Cables and hoses pass through a hollow reducer in a robot's forearm, and its input shaft would chafe them. Design a guard that stays with the slow side.

Datum is the reducer's output face. On one side of it lies the forearm casting, with a 33 mm seat, 4 deep, and a 27 mm hole behind. On the other side is the input shaft, 19 mm in bore, turning at up to 2,500 rpm. With its pulley it ends 58 from the datum, and the pulley's screw heads end at 60.5.

The forearm turns ±190° and twists the harness. Seven strands go through, 90 mm² together. There is no other load. Grease may be present. Build rate is 800 a year.

The guard has to be thin, smooth and fixed to the forearm. I turn it from 6061 bar in one piece.

The tube is 18.3 outside, 0.35 mm clear of the shaft all round. With a 0.9 wall it is 16.5 inside, and the strands fill 42% of that, so they can still move as they twist.

A collar 4 high fills the seat. It is 0.04 over the seat's 33 mm, so it presses in, and the reducer's face then shuts it in; no screw is needed. The tube reaches 62 mm from that face, 1.5 past the screw heads, so no strand touches a turning part where it leaves. The bore has a 2 mm chamfer at the collar and a small one at the far end.

The part in build123d (millimetres):

```python
"""J4 cable tube."""

from collections import namedtuple
from build123d import *

Unit = namedtuple("Unit", "size flange ring spigot shaft bore ring_h height outer inner thread screws wall stub")
UNIT_25 = Unit(25, 110, 90, 60, 38, 29, 16, 42, 102, 77, 4, 12, 10, 19)
UNIT_17 = Unit(17, 80, 64, 45, 28, 19, 15, 38, 74, 54, 3, 8, 8, 15)
TUBE_GAP, TUBE_WALL, TUBE_COLLAR, TUBE_COLLAR_H, TUBE_PRESS = 0.35, 0.9, 14, 4, 0.04


def outline(points, radii=0):
    """A polygon with rounded corners."""
    radii = radii if isinstance(radii, (list, tuple)) else [radii] * len(points)
    with BuildSketch() as sketch:
        with BuildLine():
            Polyline(*points, close=True)
        make_face()
        for point, r in zip(points, radii):
            if r:
                fillet(sketch.vertices().sort_by_distance((*point, 0))[0], r)
    return sketch.face()


def one(builder):
    """The single solid that a builder has made."""
    (solid,) = builder.part.solids()
    return solid


def cable_tube_profile(unit):
    """It keeps the harness off the fast shaft. Its collar is pressed into the driven link, and at z = 0 the reducer's face bears on it."""
    r, collar, end = unit.bore / 2 - TUBE_GAP, (unit.bore + TUBE_COLLAR + TUBE_PRESS) / 2, -unit.height - unit.stub - (9 if unit is UNIT_17 else 11)
    bore = r - TUBE_WALL - (unit is UNIT_25) * 0.75
    return [(bore + 0.4, end), (r, end), (r, 0), (collar, 0), (collar, TUBE_COLLAR_H - 0.3), (collar - 0.3, TUBE_COLLAR_H), (bore + 2, TUBE_COLLAR_H), (bore, TUBE_COLLAR_H - 2), (bore, end + 1)]


points = cable_tube_profile(UNIT_17)
radii = 0

with BuildPart() as part:
    with BuildSketch(Plane.XZ):
        add(outline(points, radii))
    revolve(axis=Axis.Z)

result = one(part)
```
